- One of a pair that grips a bolt blank by its shank and carries it to the next die.
- Datum: the blank's axis; y sideways, z up.
- The finger sits on a 10 mm spindle with a flat 4.2 from its centre, at y = 21.5, z = 72. Its mate is the same piece turned round, at y = −21.5.
- A rack with module 1.5 and 20° flanks drives it. Its pitch line is at y = 5, it travels 23.8 and pushes each finger with 390 N.
- Open, the finger must swing up by 82.5°. The next pair is only 110 away and opens at the same time.
- Space along the blank: 20 mm.
- Blanks are 12 in diameter, or 10.7 at the reduced end. Empty fingers should close 2.5° too far, so that the drive always squeezes.
- Oil, scale, 120 grips a minute; 160 fingers a year.

From spindle to rack is 21.5 − 5 = 16.5 mm, so the teeth are those of a 22-tooth gear of module 1.5, of which only the 8 that meet the rack are cut. The rack's travel then gives the 82.5° asked for.

The jaw is a 90° vee sized for 12 mm. It also centres the 10.7 mm end sideways, but closes 0.7° further on it and so holds it 0.26 mm high; the next die's mouth, just over 12 mm wide, leaves 0.65 mm all round. Its outline is turned 2.5° past the work. The grip is 390 x 16.5/72 = 89 N a side.

Swung open, a finger reaches well past the middle of the 110 mm pitch and meets its neighbour's. So it is split into two blades 4.3 mm thick on a common hub. The turned-round neighbours pass through the gaps with 0.6 mm to spare.

Teeth and vee must be hard. I use O1 flat ground to 19.05 mm, harden it first and cut it by wire afterwards: flatted hole, outline, then the gaps. Hardening therefore can't distort the finished shape. The torque runs from teeth to vee within the piece, and the flat only makes the spindle turn with it. Retaining compound keeps the finger from sliding off, so the hard hub needs no press fit that could crack it.

The part in FreeCAD (millimetres):

```python
"""Finger, drawn about its spindle's axis: the blank's axis lies at y = -21.5, z = -72."""

import math
import FreeCAD as App
import Part
from FreeCAD import Vector

WIRE = 12
BACKLASH = 0.06


def polar(r, angle, about=(0, 0)):
    return about[0] + r * math.cos(math.radians(angle)), about[1] + r * math.sin(math.radians(angle))


def bearing_of(a, b):
    return math.degrees(math.atan2(b[1] - a[1], b[0] - a[0]))


def swung(p, angle, about=(0, 0)):
    return polar(math.dist(p, about), bearing_of(about, p) + angle, about)


def line(a, b):
    return Part.LineSegment(Vector(0, *a), Vector(0, *b)).toShape()


def arc(a, b, c):
    return Part.Arc(Vector(0, *a), Vector(0, *b), Vector(0, *c)).toShape()


def spline(points):
    curve = Part.BSplineCurve()
    curve.interpolate([Vector(0, *p) for p in points])
    return curve.toShape()


def path(corners):
    """Closed lines through corners (y, z) or (y, z, radius)."""
    runs = []
    for k, c in enumerate(corners):
        p, r = c[:2], c[2] if len(c) > 2 else 0
        if r:
            back, on = bearing_of(p, corners[k - 1]), bearing_of(p, corners[(k + 1) % len(corners)])
            half = ((on - back + 180) % 360 - 180) / 2
            leg = r / abs(math.tan(math.radians(half)))
            runs.append((polar(leg, back, p), polar(math.hypot(leg, r) - r, back + half, p), polar(leg, on, p)))
        else:
            runs.append((p,))
    edges = []
    for k, run in enumerate(runs):
        edges.append(line(runs[k - 1][-1], run[0]))
        if len(run) == 3:
            edges.append(arc(*run))
    return Part.Wire(edges)


def flank(module, teeth, backlash, radii):
    """Half the angle of a 20 degree involute tooth at each radius."""
    pitch, base = module * teeth / 2, module * teeth / 2 * math.cos(math.radians(20))

    def involute(r):
        angle = math.acos(min(base / r, 1))
        return math.tan(angle) - angle

    return [(r, math.degrees((math.pi * module / 2 - backlash / 2) / (2 * pitch) + involute(pitch) - involute(r))) for r in radii]


def root_fillet(module, teeth, backlash):
    """Radius and half angle along the curve that the hob's rounded tip leaves under the involute."""
    pitch, nose, lean = module * teeth / 2, 0.2 * module, math.radians(20)
    deep = 1.25 * module - nose
    centre = (math.pi * module - backlash) / 4 + deep * math.tan(lean) + nose / math.cos(lean)
    for angle in map(math.radians, (0, 20, 38, 52, 62, 70)):
        rolled = deep * math.tan(angle)
        x, y = rolled + nose * math.sin(angle), pitch - deep - nose * math.cos(angle)
        yield math.hypot(x, y), math.degrees((centre + rolled) / pitch - math.atan2(x, y))


def gear_face(module, teeth, kept, first=0):
    """A gear with only the kept teeth, and the root circle in place of the others."""
    low = list(root_fillet(module, teeth, BACKLASH * module))
    (root, foot), start, tip = low[0], low[-1][0], module * (teeth / 2 + 1)
    high = [low[-1], *flank(module, teeth, BACKLASH * module, [start + (tip - start) * f for f in (0.15, 0.4, 0.7, 1)])]
    crest = high[-1][1]
    middles = [first + 360 * k / teeth for k in kept]
    edges = []
    for middle, following in zip(middles, middles[1:] + [middles[0] + 360]):
        for side in (low, high):
            edges.append(spline([polar(r, middle - half) for r, half in side]))
        edges.append(arc(polar(tip, middle - crest), polar(tip, middle), polar(tip, middle + crest)))
        for side in (high, low):
            edges.append(spline([polar(r, middle + half) for r, half in reversed(side)]))
        edges.append(arc(polar(root, middle + foot), polar(root, (middle + following) / 2), polar(root, following - foot)))
    return Part.Face(Part.Wire(edges))


FINGER_PIVOT = (21.5, 72)
FINGER_MODULE = 1.5
FINGER_TEETH = 22
FINGER_LASH = 2.5
SPINDLE = 10
SPINDLE_FLAT = 4.2
RACK_W = 19.05
FINGER_BLADE, FINGER_HUB = 4.3, 16
BLADE_STEP = (RACK_W - FINGER_BLADE) / 3

y, z = FINGER_PIVOT
notch, lip = WIRE / 2 * math.sqrt(2), 2.5  # on the reduced end the vees close 0.7 degrees further, within the lash

# two blades on one hub; those of its mate and of its neighbour, which are turned round, pass between them
thickness = Vector(FINGER_BLADE, 0, 0)
gear = gear_face(FINGER_MODULE, FINGER_TEETH, range(-6, 2), 180).extrude(thickness)
jaw = [(13, 66), (14.5, 42, 20), (lip, 11), (lip, notch - lip), (notch, 0), (lip, lip - notch), (lip, -7.5), (13, -7.5, 3), (19, 12), (34, 66)]
jaw = [(*swung((c[0] - y, c[1] - z), -FINGER_LASH), *c[2:]) for c in jaw]
blade = gear.fuse(Part.Face(path(jaw)).extrude(thickness)).removeSplitter()
blades = [blade.translated(Vector(-RACK_W / 2 + k * BLADE_STEP, 0, 0)) for k in (0, 2)]
hub = Part.makeBox(RACK_W, FINGER_HUB, FINGER_HUB, Vector(-RACK_W / 2, -FINGER_HUB / 2, -FINGER_HUB / 2))
finger = hub.multiFuse(blades).removeSplitter()

spindle = Part.makeCylinder(SPINDLE / 2, RACK_W, Vector(-RACK_W / 2, 0, 0), Vector(1, 0, 0))
spindle = spindle.cut(Part.makeBox(RACK_W, SPINDLE, SPINDLE, Vector(-RACK_W / 2, -SPINDLE / 2, SPINDLE_FLAT)))
finger = finger.cut(spindle).removeSplitter()

result = finger
Part.show(result)
```
